The front wheel of a 175 g toy robot carries 0.44 N on desks and smooth floors. It pushes the nose sideways when driven, and is dragged along its own axle when the robot goes ahead, so its friction should lie between 0.4 and 0.8, away from both ends. The axle is 20 mm above the floor. The tyre fits a rigid pulley 19 mm across with a 3 mm wide rim, grooved 0.5 mm deep at a 1 mm radius. From the rim's middle plane, a gearbox stands 4.6 mm behind and body plates 6.4 mm ahead; the body is 21 mm above the axle. It is fitted at the factory and must not creep off sideways. One per robot, 20,000 a year.

Skidding along the axle is normal duty here, so a soft, grippy rubber is wrong. Hard TPU of 95 Shore A should give about 0.5, to be tested on real floors. It can also be injection moulded and still stretches over the pulley.

The outside is 40 mm, set by the axle's height. The tread is 7 mm wide, which leaves 1.1 mm to the gearbox.

The seat is 18.6 mm across on a 19 mm pulley, a stretch of 2%. A ridge enters the pulley's groove, and a lip on each side, 18 mm across, hooks over the rim. Together they hold the tyre against side drag. The lips stretch by under 6% when it is fitted.

Both sides are dished 1.5 mm deep, which saves material in the thick ring. Each shoulder has 20 notches, 2.4 mm wide and 1.8 mm deep. They alternate between the sides, so some tread always touches the floor.

The model, in build123d:

```python
"""Tyre."""

from build123d import *

T = 3  # width of the pulley's rim
TYRE_R, TYRE_W, TYRE_LIP_R, TYRE_LIP, TYRE_STRETCH = 20, 7, 9, 1, 0.2
DISH_R0, DISH_R1, DISH = 12, 16.5, 1.5
NOTCHES, NOTCH_W, NOTCH_DEPTH = 20, 2.4, 1.8
PULLEY_R, GROOVE, GROOVE_R = 9.5, 0.5, 1
SIDES = (1, -1)  # of the tyre's middle plane, along z


def turned(outline):
    """A closed outline of (radius, z), ready to revolve about z."""
    with BuildSketch(Plane.XZ) as section:
        with BuildLine():
            Polyline(outline, close=True)
        make_face()
    return section.sketch


seat, half = PULLEY_R - TYRE_STRETCH, TYRE_W / 2
side = [(seat - GROOVE / 2, GROOVE_R / 2), (seat, GROOVE_R), (seat, T / 2), (TYRE_LIP_R, T / 2), (TYRE_LIP_R, T / 2 + TYRE_LIP), (PULLEY_R + TYRE_LIP, half), (DISH_R0, half),
        (DISH_R0 + DISH, half - DISH), (DISH_R1 - DISH, half - DISH), (DISH_R1, half), (TYRE_R - 0.4, half), (TYRE_R, half - 0.4)]
with BuildPart() as part:
    revolve(turned(side + [(r, -z) for r, z in reversed(side)]))
    for way in SIDES:  # the two shoulders are notched in turn
        with BuildSketch():
            with PolarLocations(TYRE_R, NOTCHES, start_angle=way * 90 / NOTCHES):
                Rectangle(2 * NOTCH_DEPTH, NOTCH_W)
        extrude(amount=way * half, mode=Mode.SUBTRACT)

result = part.part
```
